Upper shell and heat sink of a plug-in server drive. Datum: card-edge tip y 0, centreline x 0, underside z 0; mm.

1. Bay: width 33.75, end y 118.75, top z 15; 4 mm edge strips at z 9.5.
2. Latch tab behind y 112.5, clear below z 7: M2.5 screws at x ±13.1, y 115.6; 100 N down at its end.
3. Board top z 6.07, width 31.3. It passes on 31 N endwise through a 1.5 hole and slot at x ∓12.5, y 14.
4. Base tray, 31.35 wide, from y 7.5; end walls 6.8 high, rear corners 5.8. M2 screws from above: x ±13.5, y 11.1 and 108.9. M2 x 6 from below, heads seated at z 1.5: x ±13.3, y 45.5, through board notches 6 long, reaching in to x ±11.15.
5. Chips to z 7.37, y 17 to 87.1; 1.5 pads squeezed 15 to 30%.
6. 20 W into air flowing along y.
7. 200,000 yearly.
8. Earth springs of bay and latch touch the sides and the tab's underside from y 106.5 back.

Air flows along y, so the fins can be an extruded section: 6063-T6, sawn, milled and anodised. Anodising insulates, so the sides and the tab's underside from y 106.5 back are masked and stay bare, as do the earth lands round the front screws. Nine fins, 0.85 thick with 2.05 gaps, fill 24.05 of the 25.75 between the edge strips. The outer two start at y 16, clear of the front screw heads.

The section's 2.4 roof becomes the tab, where 100 N x 6.25 mm gives 19 MPa. Over the chips a pocket is milled to z 8.5, which leaves 1.13 for the pads, a 25% squeeze.

Ledges at z 6.07 clamp the board's edges. Two 1.45 pins hang from them into the hole and slot and take the plugging force, so the screws needn't locate the board. At y 45.5 the ledges are left standing down to z 4.5 as lugs 5 long, to pass through the 6 long notches. They are tapped 3.6 deep from below, so the screws engage 3 mm, and the hole stops 0.8 short of the top face.

The model, in CadQuery:

```python
"""Heat sink cover."""

import cadquery as cq

LENGTH, WIDTH, HEIGHT = 118.75, 33.75, 15
BODY_H = 9.5
FRONT, REAR = 7.5, 112.5
LATCH_X, LATCH_Y, LATCH_BORE_D = 13.1, 115.6, 4.7
LATCH_D, LATCH_BORE_DEPTH = 2.7, 1.6  # for the M2.5 screws of the server's latch
ROOF, SIDE_WALL, EDGE_R, CORNER_R = 2.4, 1, 0.4, 0.5
CEILING = BODY_H - ROOF
INSIDE_W = WIDTH - 2 * SIDE_WALL
FINS, FIN_PITCH, FIN_T, FIN_R = 9, 2.9, 0.85, 0.4
FIN_END, OUTER_FIN_START = 106.3, 16
FIN_CUT_X = (FINS - 3) / 2 * FIN_PITCH + FIN_T / 2 + FIN_R + 0.1
LAND_X, LAND_START, LAND_END, LAND_DEPTH = 10.5, 7.4, 14.7, 0.2
SMALL_R = 1.3  # milled corners of the lands and reliefs
LEDGE_X, LEDGE_START, LEDGE_STOCK = 11.4, 9.4, 0.3  # ledges that clamp the board
POCKET_W, POCKET_START, POCKET_END, POCKET_TOP, POCKET_R = 29, 15, 107, 8.5, 3.5  # room for the chips
PIN_X, PIN_Y, PIN_D, PIN_CHAMFER = 12.5, 14, 1.45, 0.3  # two pins locate the card edge and take the plugging force
PINS = [(-PIN_X, PIN_Y), (PIN_X, PIN_Y)]
LUG_Y, LUG_L = 45.5, 5  # two lugs reach past the board and hold the base's middle against the pads
WAIST_W, WAIST_L = POCKET_W - 2 * POCKET_R, LUG_L + 1
WAIST = LUG_Y - WAIST_L / 2, LUG_Y + WAIST_L / 2
ROOMS = (POCKET_START, WAIST[0]), (WAIST[1], POCKET_END)
SCREW_X, SCREW_YS = 13.5, (11.1, 108.9)
SCREWS = [(side * SCREW_X, y) for y in SCREW_YS for side in (-1, 1)]
SCREW_D = 2
HEAD_BORE_D = 3.4
HEAD_SEAT = 8.7
SCREW_PITCH = 0.4
CLEAR_D = 2.2
BASE_SCREW_X, BASE_SCREW_L, BASE_SEAT = 13.3, 6, 1.5  # from below, into the lugs
BASE_SCREWS = [(-BASE_SCREW_X, LUG_Y), (BASE_SCREW_X, LUG_Y)]
TAP_END = BASE_SEAT + BASE_SCREW_L + 1.5 * SCREW_PITCH
CORE_D, CORE_END = SCREW_D - SCREW_PITCH, TAP_END + 1.5 * SCREW_PITCH
BOARD_Z, BOARD_T = 4.5, 1.57
BOARD_TOP = BOARD_Z + BOARD_T


def span(x0, x1, y0, y1, z0, z1, radius=0):
    """A block between two corners, its upright edges rounded by radius."""
    block = cq.Workplane("XY").box(abs(x1 - x0), abs(y1 - y0), z1 - z0, centered=(True, True, False))
    if radius:
        block = block.edges("|Z").fillet(radius)
    return block.translate(((x0 + x1) / 2, (y0 + y1) / 2, z0))


def is_ledge_root(edge):
    """Whether a long edge is the sharp corner between a ledge and its side wall."""
    c = edge.Center()
    return abs(c.x) > LEDGE_X + 0.1 and 0.1 < c.z < CEILING


def is_fin_edge(edge):
    """Whether a long edge is at the root or the top of a fin."""
    c = edge.Center()
    return abs(c.x) < INSIDE_W / 2 and c.z > BODY_H - 0.1


# the extruded section: a channel with two ledges and the fins
ledge = BOARD_Z - LEDGE_STOCK
half = [(LEDGE_X, CEILING), (LEDGE_X, ledge), (INSIDE_W / 2, ledge),
        (INSIDE_W / 2, 0), (WIDTH / 2, 0), (WIDTH / 2, BODY_H)]
cover = (
    cq.Workplane("XZ", origin=(0, FRONT, 0))
    .polyline(half + [(-x, z) for x, z in reversed(half)])
    .close()
    .extrude(-(LENGTH - FRONT))
    .edges("|Y")
    .filter(lambda e: not is_ledge_root(e))
    .fillet(EDGE_R)
)
fins = (
    cq.Workplane("XY", origin=(0, (FRONT + LENGTH) / 2, BODY_H))
    .rarray(FIN_PITCH, 1, FINS, 1)
    .rect(FIN_T, LENGTH - FRONT)
    .extrude(HEIGHT - BODY_H)
)
cover = cover.union(fins).edges("|Y").filter(is_fin_edge).fillet(FIN_R)
cover = cover.intersect(span(-WIDTH / 2, WIDTH / 2, FRONT, LENGTH, 0, HEIGHT, CORNER_R))

# the fins stop short of the screws
cover = cover.cut(span(-WIDTH, WIDTH, FIN_END, LENGTH, BODY_H, BODY_H + HEIGHT))
for side in (-1, 1):
    cover = cover.cut(
        span(side * FIN_CUT_X, side * WIDTH, 0, OUTER_FIN_START, BODY_H, BODY_H + HEIGHT, SMALL_R)
    )

# earth lands round the front screws
for side in (-1, 1):
    cover = cover.cut(
        span(side * LAND_X, side * WIDTH, LAND_START, LAND_END, BODY_H - LAND_DEPTH, BODY_H, SMALL_R)
    )

# underside of the latch tab, and room for the base's front wall
cover = cover.cut(span(-WIDTH, WIDTH, REAR, LENGTH, 0, CEILING))
cover = cover.cut(span(-INSIDE_W / 2, INSIDE_W / 2, 0, LEDGE_START, 0, CEILING, SMALL_R))

for room in ROOMS:
    cover = cover.cut(span(-POCKET_W / 2, POCKET_W / 2, *room, 0, POCKET_TOP, POCKET_R))
cover = cover.cut(span(-WAIST_W / 2, WAIST_W / 2, *WAIST, 0, POCKET_TOP))

# the ledges are faced, and cut down to the board round the lugs and pins
cover = cover.cut(span(-INSIDE_W / 2, INSIDE_W / 2, 0, LENGTH, 0, BOARD_Z))
for stretch in ((0, LUG_Y - LUG_L / 2), (LUG_Y + LUG_L / 2, LENGTH)):
    cover = cover.cut(span(-INSIDE_W / 2, INSIDE_W / 2, *stretch, 0, BOARD_TOP, SMALL_R))

pins = (
    cq.Workplane("XY", origin=(0, 0, BOARD_Z))
    .pushPoints(PINS)
    .circle(PIN_D / 2)
    .extrude(BOARD_T)
    .faces("<Z")
    .edges()
    .chamfer(PIN_CHAMFER)
)
cover = cover.union(pins)

cover = cover.cut(cq.Workplane("XY").pushPoints(BASE_SCREWS).circle(SCREW_D / 2).extrude(TAP_END))
cover = cover.cut(cq.Workplane("XY").pushPoints(BASE_SCREWS).circle(CORE_D / 2).extrude(CORE_END))

cover = (
    cover.copyWorkplane(cq.Workplane("XY", origin=(0, 0, BODY_H)))
    .pushPoints(SCREWS)
    .cboreHole(CLEAR_D, HEAD_BORE_D, BODY_H - HEAD_SEAT)
    .pushPoints([(-LATCH_X, LATCH_Y), (LATCH_X, LATCH_Y)])
    .cboreHole(LATCH_D, LATCH_BORE_D, LATCH_BORE_DEPTH)
)

result = cover
```
